Design the hood that stands across the deck of a 4 kg bait boat and serves as its carrying handle.

Datum: centre line, on the deck's level seat; x to the side, y aft.
- The seat is 3 mm thick, runs from y = −92 to −4 and reaches x = ±115; its front corners are cut off from (±98, −92) to (±115, −74). Screws of 2.9 mm come up through it at (±60, −69), (±101, −35) and (±101, −19).
- Aft of y = −60, between x = ±85, the deck is open into the bait well, so fingers can reach in from astern.
- An antenna socket at (−93, −74) clamps the deck and this part together, 6 mm in all, through a 6.5 mm hole.
- The hatch's thumb screw, 16 mm across, stands at (0, −84) and must be turned by two fingers. Under it a lug of the hatch's lid, 26 mm wide and 2.6 mm thick, lies on the seat and reaches y = −78. A battery gauge 62 × 2 × 8 stands upright behind it, its wire passing at (−20, −72.6).
- One hand lifts the laden boat with a jerk: 120 N upward.
- Outdoors, wet, in sunlight. 6,000 a year.

The load decides the inside. A hand 80 mm wide pulls 120 N between screws 202 mm apart, which bends the roof by up to 60 × (101 − 20) = 4.9 N m. A bare 3 mm roof is too weak for that. Two beams, 2.2 mm thick and 10 to 11 deep, run across under it between the aft screw pairs, so each ends at its own screws. Together they see roughly 23 MPa; one alone would see about 45, as much as ABS can bear, so the lift needs a test.

It is an ABS injection moulding, painted, with 3 mm walls, standing 23.5 mm above the seat. The aft side is open between two boxed legs for the fingers, and the edge there is a lip 7 mm deep.

A pocket in each front corner brings the skin down to 3 mm above the seat, so the socket clamps 6 mm. A slot in the middle of the front clears the thumb screw, and its back wall carries the gauge. The two tall front bosses are cored to avoid sink marks.

CAD program (CadQuery, mm):

```python
"""Bridge. The deck's seat lies at z = 232."""

import math
import cadquery as cq

WALL = 3
RIB = 1.6
DRAFT = math.tan(math.radians(1))
RIB_DRAFT = math.tan(math.radians(0.6))
FAR = 700  # reaches past the whole boat
BOSS_D = 6.4
PILOT_D = 2.3
SCREW_L = 9.5
TIP_ROOM = 0.8
KNUCKLE_Z = 160
SEAT_Z = 232
CREASE_Y = -92
BRIDGE_FOOT = [(98, CREASE_Y), (115, -74), (115, -4)]
WELL_TOP = [(99, -60), (113, 162)]
BRIDGE_BROW, BRIDGE_AFT = (77, -60, 252), (87, -11, 255.5)
BRIDGE_LAND, BRIDGE_LIP, BRIDGE_LEG_X, BEAM_T, BEAM_Z = 1.2, 7, 85, 2.2, 241
BRIDGE_SCREWS = [(60, -69), (101, -35), (101, -19)]  # a beam runs across between each of the two aft pairs
POCKET = [(85, -96), (101.5, -96), (101.5, -70), (85, -42)]
SLOT_X, SLOT_Y, SLOT_Z = 33, -71, 235.5
GAUGE = (62, 2, 8)
THUMB_Y = -84
THUMB_D = 16
SMA_HOLE = 6.5
FORE_ANTENNA = (-93, -74, SEAT_Z + WALL)
WIRE_HOLE = 3


def both(half):
    """The closed outline, anticlockwise, of which this is the port half."""
    return [*half, *[(-x, *rest) for x, *rest in reversed(half)]]


def pair(places):
    return [(side * x, *rest) for side in (1, -1) for x, *rest in places]


def inset(points, by):
    """An anticlockwise outline drawn in, level, by that much."""
    out = []
    for a, b, c in zip(points[-1:] + points[:-1], points, points[1:] + points[:1]):
        m, n = [cq.Vector(p[1] - q[1], q[0] - p[0], 0).normalized() for p, q in ((a, b), (b, c))]
        move = (m + n) * (by / (1 + m.dot(n)))
        out.append((b[0] + move.x, b[1] + move.y))
    return out


def level(points, z):
    return [(p[0], p[1], z) for p in points]


def rect(x0, x1, y0, y1):
    return [(x0, y0), (x1, y0), (x1, y1), (x0, y1)]


def prism(points, root, end, draft=DRAFT):
    """Has this outline at its free end, and grows toward its root by the draft."""
    rings = level(inset(points, -draft * abs(end - root)), root), level(points, end)
    return cq.Workplane(obj=cq.Solid.makeLoft([cq.Wire.makePolygon(ring, close=True) for ring in rings], True))


def block(x0, x1, y0, y1, root, end, draft=RIB_DRAFT):
    return prism(rect(*sorted((x0, x1)), *sorted((y0, y1))), root, end, draft)


def rod(x, y, z0, z1, d):
    return cq.Workplane("XY", origin=(x, y, z0)).circle(d / 2).extrude(z1 - z0)


def post(x, y, root, end, d, draft=RIB_DRAFT):
    """A boss or core pin: d across at its free end."""
    height = abs(end - root)
    return cq.Workplane(obj=cq.Solid.makeCone(d / 2 + draft * height, d / 2, height, cq.Vector(x, y, root), cq.Vector(0, 0, end - root)))


def facet(a, b, c, inside=(0, 0, KNUCKLE_Z)):
    """The plane through three corners, facing away from the inside."""
    a, b, c = cq.Vector(a), cq.Vector(b), cq.Vector(c)
    normal = (b - a).cross(c - a)
    return cq.Plane(a, normal=normal if normal.dot(a - cq.Vector(inside)) > 0 else normal * -1)


def across(a, b, inside=(0, 0, KNUCKLE_Z)):
    """The facet that runs straight across the boat through two corners."""
    return facet(a, b, (a[0] + 1, a[1], a[2]), inside)


def faceted(planes, wall=0):
    """All that lies behind these planes and their mirror images, less a wall."""
    solid = cq.Workplane("XY", origin=(0, 0, -FAR / 3)).rect(FAR, FAR).extrude(FAR)
    for plane in planes:
        o, n = plane.origin - plane.zDir * wall, plane.zDir
        for side in (1, -1) if abs(n.x) > 1e-6 else (1,):
            face = cq.Plane((side * o.x, o.y, o.z), normal=(side * n.x, n.y, n.z))
            solid = solid.intersect(cq.Workplane(face).rect(4 * FAR, 4 * FAR).extrude(-4 * FAR))
    return solid


def twins(solid):
    return solid.mirror("YZ", union=True)


FOOT = level(BRIDGE_FOOT, SEAT_Z)


def bridge_skin(wall=0):
    top = across(BRIDGE_BROW, BRIDGE_AFT)
    planes = [top, across(FOOT[0], BRIDGE_BROW), facet(FOOT[0], FOOT[1], BRIDGE_BROW), facet(FOOT[1], FOOT[2], BRIDGE_AFT), across(FOOT[2], BRIDGE_AFT, (0, -50, SLOT_Z))]
    return (
        faceted(planes, wall)
        .intersect(cq.Workplane("XY", origin=(0, 0, SEAT_Z - bool(wall))).rect(2 * FAR, 2 * FAR).extrude(FAR))
        .cut(twins(prism(inset(POCKET, -wall), SEAT_Z + 30, SEAT_Z + WALL - 2 * wall)))
        .cut(block(-SLOT_X - wall, SLOT_X + wall, CREASE_Y - 5, SLOT_Y + wall, SEAT_Z + 30, SLOT_Z - 2 * wall, DRAFT))
    )


GAUGE_WIRE = (-20, SLOT_Y - GAUGE[1] / 2 - 0.6)


def bridge_outside():
    return (
        bridge_skin()
        .intersect(prism(inset(both(BRIDGE_FOOT), BRIDGE_LAND), SEAT_Z + 30, SEAT_Z, -3 * DRAFT))
        .cut(block(2 - SLOT_X, SLOT_X - 2, CREASE_Y - 5, THUMB_Y + THUMB_D / 2 + 0.7, SLOT_Z + 1, SEAT_Z - 1, 3 * DRAFT))  # room for the lid's lug and two fingertips
        .cut(rod(*FORE_ANTENNA[:2], SEAT_Z - 1, SLOT_Z + 1, SMA_HOLE))
        .cut(rod(*GAUGE_WIRE, SEAT_Z - 1, SLOT_Z + 1, WIRE_HOLE))
    )


def bridge_inside():
    """Open aft between two boxed legs, so that the fingers go under the lip and its beams."""
    top, grip_y, foot = BRIDGE_AFT[2] + 1, WELL_TOP[0][1] - 1, SEAT_Z + 0.2
    roof, (tip_x, tip_y) = [across(BRIDGE_BROW, BRIDGE_AFT)], POCKET[3]
    arch = faceted(roof, BRIDGE_LIP).intersect(block(1.7 - BRIDGE_LEG_X, BRIDGE_LEG_X - 1.7, BRIDGE_AFT[1] - 4, FOOT[2][1] + 5, SEAT_Z - 1, top, 4 * DRAFT))
    behind_pocket = faceted(roof, WALL).intersect(block(tip_x - 5, tip_x + 1.5, tip_y + 2, tip_y + 15, SEAT_Z - 1, top, DRAFT))
    room = (
        bridge_skin(WALL)
        .union(arch)
        .union(twins(behind_pocket))
        .cut(block(-POCKET[0][0], POCKET[0][0], grip_y - RIB, grip_y, top, foot))
        .cut(twins(block(BRIDGE_LEG_X + 0.5, BRIDGE_LEG_X + 0.5 + BEAM_T, grip_y, FOOT[2][1], top, foot)))
    )
    for x, y in BRIDGE_SCREWS[1:]:
        room = room.cut(block(-x, x, y - BEAM_T / 2, y + BEAM_T / 2, top, BEAM_Z))
        room = room.cut(twins(block(BRIDGE_LEG_X + 1, x, y - RIB / 2, y + RIB / 2, top, foot)))
    for x in (-50, 0, 50):
        room = room.cut(block(x - RIB / 2, x + RIB / 2, grip_y - 1, BRIDGE_AFT[1], top, BRIDGE_BROW[2] - 4))
    for x, y in pair(BRIDGE_SCREWS):
        room = room.cut(post(x, y, top, SEAT_Z, BOSS_D))
    for x, y in pair(BRIDGE_SCREWS):
        room = room.union(rod(x, y, SEAT_Z - 0.5, SEAT_Z + SCREW_L - WALL + TIP_ROOM, PILOT_D))
    for x, y in pair(BRIDGE_SCREWS[:1]):
        room = room.union(post(x, y, SEAT_Z + 5, BRIDGE_BROW[2] - 10, PILOT_D - 0.4, DRAFT))  # cores the tall bosses
    return room


result = bridge_outside().cut(bridge_inside())
```
